Buoyancy block for an underwater vehicle, port bow quarter, under the deck.

Datum: vehicle centre on the deck's underside; x starboard, y bow, z up. Outer edge: x = -269, y = 366, corner radius 70, with a notch of radius 80 round (-189, 185), open outboard, for a thruster. The hull's side is at x = -62. Support ears 16 wide and 11 deep reach x = -88 at y = 0 and 200.

A level duct has its rim, 120 across, centred at (-168, 379, -77), facing 40 degrees inboard of the bow. It is 112 across at 58 behind the rim and 100 at 100. Its mount, 44 along the duct and 40 across, is centred at (-199, 342); two long screws draw outboard, and a 4 mm cable leaves inboard, 20 behind the rim.

M5 threads wait above the deck at (-88, 66), (-228, 48), (-96, 322) and (-212, 284). A block 150 x 112 will be bonded below, centred at (-145, 66), with an 18 mm hole that lets the key reach the screw at (-88, 66). Depth 305 m; 80 a year.

Every litre of foam counts, so the block fills its quarter and gives way only where something passes. Closed-cell PVC foam of 250 kg/m³ lifts about 0.77 kg per litre in the sea. It is routed, because 80 a year do not pay for a mould, then painted.

At 25 mm thick it overlaps the duct's top, which lies 17 mm under the deck. A conical scallop clears the rim by 5 mm and the duct's waist by just under 2 mm. The mount's notch leaves 2 mm beside the mount and is open outboard for the screws and their key. A 12 mm slot lets the cable down.

The inner edge at x = -69 stays 7 mm off the hull, and the edge at y = 12 stays 4 mm off the middle ear. A notch clears the other ear by 4 mm.

Screws would crush foam, so the four holes are 8.3 mm, for metal sleeves, with seats 14 mm across and 6 mm deep. The lower edges are rounded at 12 mm.

CAD program (CadQuery, mm):

```python
"""Lower float left."""

import math
import cadquery as cq

DECK_Z = 236
FLOAT_W, FLOAT_L, FLOAT_CORNER, FLOAT_EDGE = 269, 366, 70, 12  # half width, half length
NOTCH_X, NOTCH_R, MOUTH_R = 189, 80, 30
LOWER_T, LOWER_X, LOWER_Y, LOWER_R = 25, 69, 12, 16
SCALLOP_R, SCALLOP_END_R, SCALLOP_L, SCALLOP_AHEAD = 65, 51.5, 110, 32
PYLON_ROOM, KEY_ROOM, CABLE_SLOT_W, CABLE_SLOT_L = 2, 15, 12, 80
FLOAT_BOLTS = [(88, 66), (228, 48), (96, 322), (212, 284)]
FLOAT_SEAT_D = 14
FLOAT_SEAT_DEPTH = 6
FLOAT_HOLE = 8.3
SADDLE_T = 16
SADDLE_EAR = 88
EAR_ROOM = 4
SADDLE_Y = (-200, 0, 200)
VERTICAL_Y = 185
LEVEL_X, LEVEL_Y, LEVEL_Z, VECTOR_ANGLE = 168, 379, 159, 40
CABLE_Z = -20
PAD_SIZE = 40
PAD_Z = -48
PYLON_L = 44


def lower_block():
    """A quarter of the float, with a notch for the vertical thruster."""
    notch = (
        cq.Workplane("XY")
        .center(NOTCH_X + NOTCH_R, VERTICAL_Y)
        .slot2D(4 * NOTCH_R, 2 * NOTCH_R)
        .extrude(-LOWER_T)
    )
    return (
        cq.Workplane("XY", origin=(LOWER_X, LOWER_Y, -LOWER_T))
        .box(FLOAT_W - LOWER_X, FLOAT_L - LOWER_Y, LOWER_T, centered=False)
        .cut(notch)
        .edges("|Z and >X").edges("not (<Y or >Y)").fillet(MOUTH_R)
        .edges("|Z and >X and >Y").fillet(FLOAT_CORNER)
        .edges("|Z").edges("<X or <Y").fillet(LOWER_R)
        .faces("<Z").edges().fillet(FLOAT_EDGE)
    )


def pylon_notch():
    """Room in the lower float for the pylon, open outboard for the key, and the slot that lets the motor's cable down."""
    half, a, b = PAD_SIZE / 2 + PYLON_ROOM, -CABLE_Z + CABLE_SLOT_W / 2, -CABLE_Z - CABLE_SLOT_W / 2
    back, key, out = PYLON_L / 2 + PYLON_ROOM - PAD_Z, KEY_ROOM - PAD_Z, 3 * half
    points = [
        (-SCALLOP_AHEAD, out), (key, out), (key, half), (back, half), (back, -half),
        (a, -half), (a, -CABLE_SLOT_L), (b, -CABLE_SLOT_L), (b, -half), (-SCALLOP_AHEAD, -half),
    ]
    return (
        cq.Workplane("XY", origin=(0, 0, -2 * LOWER_T))
        .polyline(points).close()
        .extrude(3 * LOWER_T)
        .edges("|Z").edges(">X or <Y").fillet(5.5)
        .rotate((0, 0, 0), (0, 0, 1), VECTOR_ANGLE - 90)
        .translate((LEVEL_X, LEVEL_Y, 0))
    )


def ear_notch():
    """Room in the lower float for the end saddle's ear."""
    x, y, half, r = SADDLE_EAR + EAR_ROOM, SADDLE_Y[-1], SADDLE_T / 2 + EAR_ROOM, 5.5
    start = LOWER_X - 2 * r
    return (
        cq.Workplane("XY", origin=(start, y - half, -2 * LOWER_T))
        .box(x - start, 2 * half, 3 * LOWER_T, centered=False)
        .edges("|Z and >X").fillet(r)
    )


SCALLOP_SLOPE = (SCALLOP_R - SCALLOP_END_R) / SCALLOP_L


def scallop():
    """The cone around the corner thruster's duct."""
    mouth = SCALLOP_R + SCALLOP_AHEAD * SCALLOP_SLOPE
    angle = math.radians(90 + VECTOR_ANGLE)
    inlet = cq.Vector(math.cos(angle), math.sin(angle), 0)
    end = cq.Vector(LEVEL_X, LEVEL_Y, LEVEL_Z - DECK_Z) - inlet * SCALLOP_L
    return cq.Workplane(obj=cq.Solid.makeCone(SCALLOP_END_R, mouth, SCALLOP_L + SCALLOP_AHEAD, end, inlet))


def make_lower_float_right():
    """Its top is z = 0. A conical scallop lets the corner thruster's duct nestle in it."""
    block = lower_block().cut(scallop()).cut(pylon_notch()).cut(ear_notch())
    underside = cq.Workplane(cq.Plane(origin=(0, 0, -LOWER_T), xDir=(1, 0, 0), normal=(0, 0, -1)))
    return (
        block.copyWorkplane(underside)
        .pushPoints([(x, -y) for x, y in FLOAT_BOLTS])  # y runs backwards seen from below
        .cboreHole(FLOAT_HOLE, FLOAT_SEAT_D, FLOAT_SEAT_DEPTH)
    )


result = make_lower_float_right().mirror("YZ")
```
